- Job: keep a ring magnet on the piston of a small air cylinder, so that outside switches can sense it, and give the piston's rubber stop a seat.
- The piston ends in a 9.85 mm spigot with an M5 thread in its middle. Datum: the spigot's end face.
- The magnet, 15 mm outside, 10 mm inside and 3 mm thick, sits on the spigot and ends 1 mm behind the datum. It is brittle and must not be clamped.
- The rod's M5 stud passes through the holder. The rod's 7 mm shoulder tightens against it.
- The rubber ring, 12 mm outside and 7.1 mm inside, presses on the front with up to 360 N.
- Everything runs in a 16 mm bore.
- 6,000 a year; the same piece serves pistons without a magnet.

The clamping force has to go round the magnet. The holder is a cup: a 2 mm web lies between the rod's shoulder and the spigot and takes the tightening, while a 10 mm recess, 0.85 mm deep, slips over the spigot. Its rim ends 0.15 mm short of the magnet, which is trapped but never squeezed.

At 13.5 mm outside, the rim overlaps the magnet by 1.75 mm all round and gives the 12 mm rubber ring a full seat. Even if all 360 N acted outside the spigot, the web would shear at 360 / (π x 9.85 x 2) = 5.8 MPa.

Aluminium 6061-T6 is strong enough and does not short the magnet's field as steel would. The cup is turned from bar, with the rod's side faced in a second set-up. The 5.1 mm bore clears the stud.

The part in OpenSCAD (millimetres):

```openscad
// Magnet holder.

$fn = 96;
eps = 0.01;

LEAD_IN = 0.3; EDGE = 0.2;
MAGNET_BORE = 10;
HOLDER_D = 13.5; HOLDER_WEB = 2; HOLDER_RECESS = 0.85; HOLDER_BORE = 5.1;  // leaves the brittle magnet unclamped

// The solid that an outline of (diameter, z) corners sweeps about Z.
module turned(outline) {
    rotate_extrude()
        polygon([for (p = outline) [p[0] / 2, p[1]]]);
}

// A flat-bottomed hole down from Z = 0, with a lead-in.
module plain(d, depth, lead = LEAD_IN) {
    turned([
        [0, eps], [d + 2 * lead, eps], [d + 2 * lead, 0],
        [d, -lead], [d, -depth], [0, -depth]
    ]);
}

// Outline of a ring with its outer edges broken.
function ring(outer, inner, low, high, edge = LEAD_IN) = [
    [inner, low], [outer - 2 * edge, low], [outer, low + edge],
    [outer, high - edge], [outer - 2 * edge, high], [inner, high]
];

module holder() {
    difference() {
        turned(ring(HOLDER_D, HOLDER_BORE, -HOLDER_WEB, HOLDER_RECESS));
        translate([0, 0, HOLDER_RECESS])
            plain(MAGNET_BORE, HOLDER_RECESS, EDGE);
    }
}

holder();
```
